Lifts the right mop pad of a cleaning robot when its motor reverses. Datum: chassis floor on the pad's upright axis, z up, mm.
- A spindle, 15.8 across, turns and slides inside. Its lug reaches to radius 10.4, is 2.8 wide and round below; its lowest point is at z 10.1 with the pad on the floor and 25.1 raised.
- Seen from above, the pad rises as the spindle turns clockwise, within one turn. On the floor, a spring alone must load the pad.
- A wrap spring of 0.8 wire, 3.7 high, sits round the foot at radius 10.4. It holds the part in reverse and lets it turn forward.
- Chassis bore: 24.2 to 24.3, up to z 6. Gear case above: z 32.5.
- Lifting load 6.5 N; damp, no grease.
- 60,000 a year.

The part is a sleeve with one helical ramp. It climbs 17 mm over 270°, left-handed, so a clockwise lug rises. Only 15 of the 17 are lift. The ramp runs on 2 mm below the lug's floor position, so the pad rests on its spring and not on the cam. The slope is about 21°. With a friction of 0.3, here and where the spindle slides on its drive, lifting takes some 75 N·mm. Between the ramp's ends a full-height wall stands, whose two faces stop the lug and take the sleeve along when the motor runs forward.

Acetal slides without grease. The ramp is open all the way up, so the mould opens along the axis without side cores.

Outside, the foot is 20.8 mm across for the wrap spring. A collar of 23.9 above it turns in the chassis bore and keeps the spring down. At 32.2 mm high, the sleeve has 0.3 of play between floor and gear case.

CAD program (CadQuery, mm):

```python
"""Right cam. The origin is on the pad's axis, on the floor of the room: 30 mm (REAR) below the chassis floor."""

import cadquery as cq

WALL = 2.5
REAR_UNDER = 27.5
REAR = REAR_UNDER + WALL
MOP_Z = 62.5
MOP_LIFT = 15
MOP_STROKE = MOP_LIFT + 2  # the ramp runs on below the floor, so that the pad takes the spring's force
SPINDLE_R = 7.9
CAM_TURN = 270
CAM_R = 10.4
CAM_BORE = 24.2
LUG_Z = 56.5


def turned(*profile):
    """A profile of (radius, z) corners revolved about z."""
    return cq.Workplane("XZ").polyline(profile).close().revolve(360, (0, 0, 0), (0, 1, 0))


def make_left_cam():
    """A sleeve with a helical ramp of 21 degrees between two stops; the brake is wound round its foot."""
    lead, spare, foot, top = MOP_STROKE * 360 / CAM_TURN, 10.8, REAR + 0.1, MOP_Z - 0.2
    low = LUG_Z - 1.53 - MOP_STROKE - lead * spare / 360
    sleeve = turned((SPINDLE_R + 0.15, foot), (CAM_R - 0.3, foot), (CAM_R, foot + 0.3), (CAM_R, 34), (CAM_BORE / 2 - 0.15, 34), (CAM_BORE / 2 - 0.15, 35.8), (CAM_R + 0.2, 35.8),
                    (CAM_R - 0.05, top), (SPINDLE_R + 0.45, top))
    path = cq.Wire.makeHelix(lead, lead * (CAM_TURN + 2 * spare) / 360, (SPINDLE_R + CAM_R) / 2, cq.Vector(0, 0, low))
    ramp = (
        cq.Workplane("XZ")
        .polyline([(SPINDLE_R - 1.5, low), (CAM_R + 2, low), (CAM_R + 2, low + 26), (SPINDLE_R - 1.5, low + 26)])
        .close()
        .sweep(path, isFrenet=True)
        .rotate((0, 0, 0), (0, 0, 1), -CAM_TURN - spare)
    )
    return sleeve.cut(ramp)


result = make_left_cam().mirror("XZ")
```
